- Front end sheet of a motor's stator pack, which is itself the outer wall. It joins the toothed sheets to the front casting.
- Datum: joint face z = 0 on the shaft axis; the toothed sheets begin behind this piece.
- Casting: a 107.94 mm register standing 2.5 into the pack.
- Outline: a cross, 126 overall and 79 across the lobes, including 0.2 mm of resin added later.
- Four M6 tie screws pass at (-32, 55.5) and each quarter turn, and clamp the pack.
- A 3 mm spring pin at (-34.5, -58) enters 2.5 and must carry earth current.
- The winding's end passes through, 106.2 mm across at most.
- The pack is welded along its outside and machined true to its inner bore.
- 20,000 a year.

A 0.5 mm electrical sheet could not hold a register or a pin, so the pack needs one thick sheet at this end. The register stands in by 2.5 mm; 3 mm of thickness takes it and leaves 0.5 mm before the toothed sheets.

It has no teeth and carries no useful flux, so plain DC01 does. That welds well to the pack and is bare, which gives the spring pin a good earth contact.

The blank is stamped to the cross outline, 0.2 mm inside the finished wall for the resin. The tie holes are 6.6 mm and keep 4 mm of metal to the edge. Joint face, 108 mm bore and pin hole are cut only after welding, because stacking errors would otherwise tilt the motor's joint. A 0.3 mm chamfer leads the register in.

The model, in CadQuery:

```python
"""Front end lamination."""

import cadquery as cq

HALF, LOBE, NOTCH_R, LOBE_R = 63, 39.5, 10, 5
FRONT_REGISTER_D = 108
TIE_AT = (-32, 55.5)
TIE_HOLE = 6.6
DOWEL_AT = (-34.5, -58)
DOWEL_D = 3
END_T = 3
END_LEAD_IN = 0.3
RESIN_T = 0.2


def pinwheel(x, y):
    return [(x, y), (-y, x), (-x, -y), (y, -x)]


TIES = pinwheel(*TIE_AT)


def body(thickness, inset=0):
    length, width = 2 * (HALF - inset), 2 * (LOBE - inset)
    notches = cq.selectors.BoxSelector((-LOBE, -LOBE, -1), (LOBE, LOBE, thickness + 1))
    return (
        cq.Workplane("XY")
        .rect(length, width)
        .extrude(thickness)
        .union(cq.Workplane("XY").rect(width, length).extrude(thickness))
        .edges("|Z")
        .edges(notches)
        .fillet(NOTCH_R + inset)
        .edges("|Z")
        .edges("<X or >X or <Y or >Y")
        .fillet(LOBE_R - inset)
    )


sheet = (
    body(END_T, inset=RESIN_T)
    .faces(">Z")
    .workplane(origin=(0, 0, 0))
    .hole(FRONT_REGISTER_D)
    .faces(">Z")
    .workplane(origin=(0, 0, 0))
    .pushPoints(TIES)
    .hole(TIE_HOLE)
    .faces(">Z")
    .workplane(origin=(0, 0, 0))
    .pushPoints([DOWEL_AT])
    .hole(DOWEL_D)
    .faces("<Z")
    .edges(cq.selectors.RadiusNthSelector(-1))
    .chamfer(END_LEAD_IN)
)

result = sheet
```
